Each of a robot's two camera enclosures is a length of aluminium tube, open at the back. This part closes that end. The datum is the centre of the tube's section.

- Tube: 86 mm wide and 146 mm high outside, 5 mm corners.
- Six M3 threads in its end, 8 mm deep: at ±38, ±68 mm and at ±39, 0 mm.
- A rubber gasket, 1.2 mm thick, lies between and is to be pressed to about 1 mm.
- A sun shield passes 9 mm above the tube and 7 mm beside it, and ends 13 mm behind the tube's end.
- Rain and hose water; hands touch it.
- The enclosure swings close over a plate, so nothing may hang far below it.
- 200 a year.

The cap has to press a rubber gasket evenly between screws up to 76 mm apart, so it should be stiff. I mill it from 8 mm 6061 plate. A thin sheet cap would dish at the screws and leak between them.

It measures 88 x 148 mm and overlaps the tube by 1 mm all round, which hides the gasket's edge and allows for the tube's tolerance. That is well inside the shield, and adds only 1 mm below. With the pressed gasket it ends 9 mm behind the tube, 4 mm short of the shield's edge.

The six M3 heads sink into counterbores 3.5 mm deep, so nothing stands proud; 4.5 mm of plate stays under them. An M3 x 12 screw then reaches 6.5 mm into the tube. The outer edge has a 1 mm chamfer, and tumbling takes off the rest before powder coating.

CAD program (CadQuery, mm):

```python
"""Rear cap. y points up; the origin lies on the inner face, 8 mm above the centre of the tube's section."""

import cadquery as cq

HOUSING_W = 86
HOUSING_LOW = -81
HOUSING_TOP = 65
END_CAP_T = 8
CLEAR = {2.5: 2.9, 3: 3.4, 4: 4.5, 5: 5.5, 6: 6.6, 6.35: 7, 8: 9}
COUNTERBORE = {3: 6.5, 4: 8, 5: 10, 6: 11, 8: 15}


def two(x, y=0):
    return [(x, y), (-x, y)]


HOUSING_MIDDLE = (HOUSING_LOW + HOUSING_TOP) / 2
END_SCREW_SPOTS = two(HOUSING_W / 2 - 5, HOUSING_LOW + 5) + two(HOUSING_W / 2 - 4, HOUSING_MIDDLE) + two(HOUSING_W / 2 - 5, HOUSING_TOP - 5)

cap = (
    cq.Workplane("XY")
    .center(0, HOUSING_MIDDLE)
    .rect(HOUSING_W + 2, HOUSING_TOP - HOUSING_LOW + 2)
    .extrude(END_CAP_T)
    .edges("|Z")
    .fillet(6)
    .faces(">Z")
    .chamfer(1)
    .faces(">Z")
    .workplane(origin=(0, 0, 0))
    .pushPoints(END_SCREW_SPOTS)
    .cboreHole(CLEAR[3], COUNTERBORE[3], 3.5)
)

result = cap
```
